Inside a robot's jaw arm, something has to bed a slide rail, stiffen the arm and stop the carriage. Origin on the jaw's shaft; u along the upper arm, v along the forearm, w outward from the rail's back.

The forearm plate lies at w 2.5 to 5.5, for u 82.5 to 97.5, up to v = 57. The upper-arm plate lies at w 5.5 to 8.5, v within ±7.5, with M2.5 threads at (24, ±4). M3 screws pass at (87.6, -2.4), (92.4, 2.4), (90, 24) and (90, 44). The 9 mm rail runs along u = 90 to v = 56.2. Its carriage, 17 mm wide at the ends and reaching there from w = -2 to -9, must stop when its end is at v = 56.5, against a 14 N spring. The shaft's gear needs u below 18. At the elbow the jaw's crossbar ends at w = 0, for v up to 6; it and both plates are bevelled from (90, -7.5) to (97.5, 0). When the jaw is shut, the gripped strut lies beyond the line from (82.5, 57.6) to (97.5, 70). Indoors, 16 a year.

Three jobs at three depths suggest one printed piece, here solid PA12 from powder.

An L-shaped sheet 2.5 mm thick fills the space between rail and forearm plate, and beds the rail over its length. Along the upper arm it thickens by 3 mm, level with the forearm plate, so it lies on the upper-arm plate and backs it from u = 19 to 82.2. That leaves 0.3 mm to the forearm plate, so the print never pushes on that plate's edge. A step printed thicker than 3 mm would still hold the two metal plates apart: rub it down until it lies level with the forearm plate, or up to 0.1 mm lower.

Past the rail's end a block 3 mm thick reaches 6 mm inward and overlaps the carriage by 4 mm. With 14 N on it, that is plenty. All screw holes are clearance holes: the threads are in metal, and the liner is only clamped.

The model, in CadQuery:

```python
"""Liner left. The black inside of an arm: it stiffens the upper-arm plate, beds the rail and stops the carriage.

x is u, z is v, and y is w + 50.
"""

import cadquery as cq

CLEAR = {2: 2.4, 2.5: 2.9, 3: 3.4, 4: 4.5}
LINK_W, LINK_T = 15, 3
ELBOW, FOREARM = 90, 57
BAR_Y, LINER_T = 50, 2.5  # half length of the crossbar
OUTER_Y = BAR_Y + LINER_T
INNER_Y = OUTER_Y + LINK_T
ELBOW_HOLES = [(ELBOW - 2.4, -2.4), (ELBOW + 2.4, 2.4)]
LINER_HOLES = [(24, -4), (24, 4)]
RAIL_HOLES = [(ELBOW, 24), (ELBOW, 44)]
LINER_START = 19
CARRIAGE_L = 29
CARRIAGE_V = 29
SLIDE_OUT = 13
STOP_OUT = CARRIAGE_V + CARRIAGE_L / 2 + SLIDE_OUT


def across(y):
    """The sketch plane (x, z) at y; it extrudes toward -y."""
    return cq.Workplane("XZ", origin=(0, y, 0))


def block(x0, x1, y0, y1, z0, z1):
    return cq.Workplane(origin=(x0, y0, z0)).box(x1 - x0, y1 - y0, z1 - z0, centered=False)


HALF = LINK_W / 2
KNEE = [(ELBOW, -HALF), (ELBOW + HALF, 0)]  # the elbow's bevel, as on both plates

inside, outside, end = ELBOW - HALF, ELBOW + HALF, STOP_OUT + 3
liner = (
    across(OUTER_Y)
    .polyline([(LINER_START, -HALF), *KNEE, (outside, end), (ELBOW - 1, end), (inside, FOREARM), (inside, HALF), (LINER_START, HALF)])
    .close()
    .extrude(LINER_T)
    .union(block(LINER_START, inside - 0.3, OUTER_Y, INNER_Y, -HALF, HALF))
    .union(block(ELBOW - 1, outside, BAR_Y - 6, BAR_Y, STOP_OUT, end))
    .copyWorkplane(across(INNER_Y))
    .pushPoints(LINER_HOLES)
    .circle(CLEAR[2.5] / 2)
    .cutBlind(INNER_Y - BAR_Y)
    .copyWorkplane(across(OUTER_Y))
    .pushPoints(ELBOW_HOLES + RAIL_HOLES)
    .circle(CLEAR[3] / 2)
    .cutBlind(LINER_T)
)

result = liner
```
